The finger piece sits on top of a small aircraft and passes a press to a switch on the circuit board below. All heights are from the board's top face.

- Switch: body 4.5 mm square and 3 mm high; round plunger 2.5 mm across, tip at 7.0 mm, travel 0.25 mm, force 1.6 N.
- Surrounding ring: bore 7.7 mm, from 8.2 to 11.3 mm high. It is lowered over the button together with the lid.
- The button must stay on the plunger before the lid is fitted, and must not come out through the ring afterwards.
- Its top should lie about level with the ring's.
- Board and lid vary in height, so nothing may preload the switch.
- Quantity: 50,000 a year.

I mould the button in ABS and let it ride on the plunger alone. A 2.46 mm socket grips the 2.5 mm plunger over 1.9 mm of length, so no clip or glue is needed. Its mouth has a 0.3 mm lead-in.

The visible stem is 7.3 mm across, which leaves 0.2 mm a side in the ring. Its top comes to 11.2 mm, just under the ring's edge. A 9.1 mm flange cannot pass the 7.7 mm bore. Its top is at 7.7 mm, 0.5 mm below the ring, so height errors of up to 0.5 mm do not press the switch.

The skirt round the socket ends at 4.8 mm. Pressed down by 0.25 mm, it still clears the switch body by more than 1.5 mm. With only a narrow blind hole above the socket, 1.7 mm across, the stem round it would be 2.8 mm thick and the visible top would sink. So the skirt runs on up to the top as a tube, 3.6 mm across at its foot and 3.7 mm at the top, with a ring groove 0.8 mm wide round it. Bore and groove are both cored from below and end 1.1 mm below the top. A rib 0.6 mm thick across the bore, reaching down to 7.0 mm, bears on the plunger's tip. This leaves 0.95 mm of wall outside the groove and at most 0.65 mm inside it; tube and rib are no more than about 0.6 of the top's thickness, which keeps sink marks off it.

CAD program (build123d, mm):

```python
"""Power button. Pressed on the switch's plunger; z = 0 is the top of its flange, 7.7 above the board's top face and captive under the ring with 0.5 of room for height errors.
BUTTON_TOP, RING_SEAT, MAIN_Z and SWITCH_TOP count from a level 37 below the board's top face."""

from build123d import *

BUTTON_D = 7.3
BUTTON_TOP = 48.2
RING_SEAT = 46.2
BUTTON_FLOAT = 0.5
LEAD_IN = 0.3
MAIN_Z = 36
MAIN_T = 1
SWITCH_TOP = MAIN_Z + MAIN_T + 7
PLUNGER_D = 2.5
PLUNGER_GRIP = 0.04
BUTTON_FLANGE = RING_SEAT - 1 - BUTTON_FLOAT

top, seat, r, bore = BUTTON_TOP - BUTTON_FLANGE, SWITCH_TOP - BUTTON_FLANGE, BUTTON_D / 2, (PLUNGER_D - PLUNGER_GRIP) / 2
foot = seat - 2.2
with BuildPart() as button:
    with BuildSketch(Plane.XZ):
        # The tube's bore and the ring groove round it both end 1.1 below the top, which so has no thick wall under it
        Polygon((0, top - 1.1), (bore - 0.03, top - 1.1), (bore, seat), (bore, foot + LEAD_IN), (bore + LEAD_IN, foot), (1.8, foot), (1.85, top - 1.1), (2.67, top - 1.1), (2.7, -1),
                (r + 0.9, -1), (r + 0.9, 0), (r, 0), (r - 0.03, top - 0.3), (r - 0.35, top), (0, top), align=None)
    revolve(axis=Axis.Z)
    # A rib across the bore bears on the plunger's tip
    with BuildSketch(Plane.XZ):
        Polygon((-0.3, top - 1), (-0.27, seat), (0.27, seat), (0.3, top - 1), align=None)
    extrude(amount=bore + 0.3, both=True)

result = button.part
```
